On top of a press cylinder, a belt runs between two pulleys. A cover must keep fingers out and sit neatly on the belt case. Datum: the screw's axis and the case's rim.

- Case: 144 mm wide, rounded about the screw's axis at R72, with a flat back 246 mm behind and R35 corners. Inside its rim a step rises 2 mm, 13.15 mm in from the edge.
- Six M5 threads in the rim: two in front on a 131 mm circle, 22.5 degrees off the middle; two at the sides, 65.5 mm out and 88 mm back; two behind, 30 mm out and 239.5 mm back.
- Pulleys: 106 mm across, tops 45 mm up. One is on the axis, the other 176 mm behind it and adjustable 3 mm either way.
- A roof pane lies 77 mm up, held by four screws from above.
- It comes off for belt changes, and carries no drive load.
- 120 a year, without a mould.

With no mould, a deep one-piece cover is either welded from sheet or hollowed from a block. I mill it from 6061-T6, which cuts fast and gives a true rim that drops over the case's step with 0.15 mm of play.

The outside follows the case. Walls are 13 mm thick, because the six screws run down through them from the top, in counterbores 9.5 mm wide. That leaves a cavity 118 mm wide, 6 mm clear of the pulleys at each side. At the back only 1 mm remains when the rear pulley is drawn fully back, so the cavity cannot shrink there.

The cover is 51 mm high with a 5 mm top. Inside it is 46 mm high, 1 mm over the pulleys, and the roof pane stays 26 mm away. The cover must rise 45 mm to pass the pulleys, so for a belt change the roof pane comes off first. The top edge is rounded at R6, and the lower edges are chamfered 0.5 mm.

The model, in CadQuery:

```python
"""Belt cover."""

import math
import cadquery as cq

CLEAR = {3: 3.4, 4: 4.5, 5: 5.5, 6: 6.6, 8: 9, 10: 11, 12: 13.5, 20: 22}
LEAD_IN = 0.5
M5_SINK = (9.5, 6)
CASE_W = 144
CASE_BACK = 246  # rear face
CASE_R = 35
COVER_H = 51
COVER_EDGE = 6
TEETH = 40
BELT_PITCH = 8
BELT_TEETH = 84
COVER_WALL = 13
COVER_TOP = 5
CENTRES = (BELT_TEETH - TEETH) * BELT_PITCH / 2


def circle_of(d, angles):
    return [(d / 2 * math.cos(math.radians(a)), d / 2 * math.sin(math.radians(a))) for a in angles]


def case_plan(inset=0):
    """Round about the screw, square with round corners behind the rear pulley."""
    r, back, corner = CASE_W / 2 - inset, CASE_BACK - inset, CASE_R - inset
    return (
        cq.Workplane("XY")
        .moveTo(-r, 0)
        .threePointArc((0, -r), (r, 0))
        .lineTo(r, back - corner)
        .tangentArcPoint((r - corner, back), relative=False)
        .lineTo(-r + corner, back)
        .tangentArcPoint((-r, back - corner), relative=False)
        .close()
    )


def cover_screws():
    span = CASE_W - COVER_WALL
    rear = CASE_BACK - COVER_WALL / 2
    return circle_of(span, (247.5, 292.5)) + [
        (-span / 2, CENTRES / 2),
        (span / 2, CENTRES / 2),
        (-30, rear),
        (30, rear),
    ]


cover = (
    case_plan()
    .extrude(COVER_H)
    .faces(">Z").edges().fillet(COVER_EDGE)
    .cut(case_plan(COVER_WALL).extrude(COVER_H - COVER_TOP))
    .faces("<Z").edges().chamfer(LEAD_IN)
    .faces(">Z").workplane(origin=(0, 0, COVER_H))
    .pushPoints(cover_screws())
    .cboreHole(CLEAR[5], *M5_SINK)
)

result = cover
```
